Join a motor's outer magnet ring to the pinion on its axis, passing on 2.08 N m at about 140 rpm. Heights count from the magnet ring's rear end, positive to the rear. The ring is 84.5 mm in bore and 87.5 mm outside. The pinion's knurled shaft, 4.53 mm across, reaches from −6.75 to +4.5 mm. A ball bearing of 10 mm bore and 4 mm width supports the rotor from −6 to −2 mm. Between hub and ring the disc must pass over fixed coils that end at −3.5 mm, a fixed sleeve 56 mm across that ends at +0.5 mm, and a turning carrier 44 mm across that ends at +2 mm. A cover lies above at +5.7 mm, with a 53 mm opening on the axis; from 85 mm across outward its rim reaches down to +1.5 mm. On one side a fixed channel for the motor's leads runs under the cover, from 20 mm off the axis outward and down to +4.9 mm, then forward past the ring, 44.5 mm off the axis. A 6 × 2.5 mm magnet must face a sensor through the cover's opening, its face at +8 mm. Low inertia matters, since people push the drive backwards. Build 60 a year.

The torque is small; what counts is that ring, bearing and pinion run on one axis. Bore, bearing journal and ring seat are therefore turned in one chucking from 6061-T6, which is light.

The section is a shallow dish. Its 66 mm inside clears the fixed sleeve, and its 1.5 mm web lies from +2.8 to +4.3 mm: 0.8 mm above the carrier, 1.4 mm below the cover and 0.6 mm below the leads' channel. The flange behind the magnet ring is only 0.8 mm thick, which leaves 0.7 mm to the cover's rim. Six 18 mm windows take metal out of the web. They leave ribs 3.5 mm wide at their waist, 18.6 mm from the axis, where they carry 2,080 / 18.6 / 6 = 19 N each.

The magnet ring is bonded on an 84.45 mm seat, 2 mm long, against a flange. The hub has a 4.5 mm bore, pressed on the knurl with 0.03 mm of interference, and a 10.01 mm journal on which the bearing's inner ring is pressed. Its rear end rises through the cover's opening and holds the magnet in a pocket on the axis.

CAD program (CadQuery, mm):

```python
"""Rotor disc. z points to the rear; the magnet ring's rear end, from which the brief counts heights, lies at z = 26.5."""

import math
import cadquery as cq

LEAD_IN = 0.4
BEARING_GRIP = 0.01
TAIL_BEARING = (10, 15, 4)
TAIL_BEARING_Z = 20.5
SUN_TEETH_END = 19.75
ROTOR_D = 87.5
ROTOR_BORE = 84.5
ROTOR_Z = (10, 26.5)
DISC_RIM_Z, DISC_WEB_Z, DISC_DISH_D, DISC_WALL, DISC_PLAY = (24.5, 27.3), (29.3, 30.8), 66, 1.5, 0.05
DISC_LIP_D, DISC_STEP_Z = 81, 25.8
DISC_HUB_D, DISC_BORE, DISC_END, DISC_WINDOW, DISC_WINDOW_R = 11.4, 4.5, 34.5, 18, 21.5
MAGNET_D, MAGNET_L = 6, 2.5


def revolved(profile):
    """A solid of revolution about z from (diameter, z) corners; a third number chamfers that corner."""
    points = [(d / 2, z) for d, z in chamfered(profile)]
    return cq.Workplane("XZ").polyline(points).close().revolve(360, (0, 0, 0), (0, 1, 0))


def chamfered(profile):
    corners = []
    for k, (d, z, *size) in enumerate(profile):
        for other in (profile[k - 1], profile[(k + 1) % len(profile)]) if size else ():
            share = size[0] / math.hypot((other[0] - d) / 2, other[1] - z)
            corners.append((d + (other[0] - d) * share, z + (other[1] - z) * share))
        corners += [] if size else [(d, z)]
    return corners


TAIL_BEARING_END = TAIL_BEARING_Z + TAIL_BEARING[2]
DISC_SEAT_D, MAGNET_Z, TAIL_JOURNAL = ROTOR_BORE - DISC_PLAY, DISC_END - MAGNET_L, TAIL_BEARING[0] + BEARING_GRIP
ROTOR_DISC = [(DISC_BORE, MAGNET_Z), (MAGNET_D + DISC_PLAY, MAGNET_Z), (MAGNET_D + DISC_PLAY, DISC_END), (DISC_HUB_D, DISC_END, 0.5),
              (DISC_HUB_D, DISC_WEB_Z[1]), (DISC_DISH_D + 2 * DISC_WALL, DISC_WEB_Z[1], 1), (DISC_DISH_D + 2 * DISC_WALL, DISC_RIM_Z[1]), (ROTOR_D, DISC_RIM_Z[1]),
              (ROTOR_D, ROTOR_Z[1]), (DISC_SEAT_D, ROTOR_Z[1]), (DISC_SEAT_D, DISC_RIM_Z[0], 0.3), (DISC_LIP_D, DISC_RIM_Z[0]), (DISC_LIP_D, DISC_STEP_Z), (DISC_DISH_D, DISC_STEP_Z),
              (DISC_DISH_D, DISC_WEB_Z[0]), (DISC_HUB_D, DISC_WEB_Z[0]), (DISC_HUB_D, TAIL_BEARING_END), (TAIL_JOURNAL, TAIL_BEARING_END), (TAIL_JOURNAL, SUN_TEETH_END, LEAD_IN),
              (DISC_BORE, SUN_TEETH_END, 0.3)]

disc = (
    revolved(ROTOR_DISC)
    .copyWorkplane(cq.Workplane("XY", origin=(0, 0, DISC_WEB_Z[1])))
    .polarArray(DISC_WINDOW_R, 0, 360, 6)
    .hole(DISC_WINDOW)
)

result = disc
```
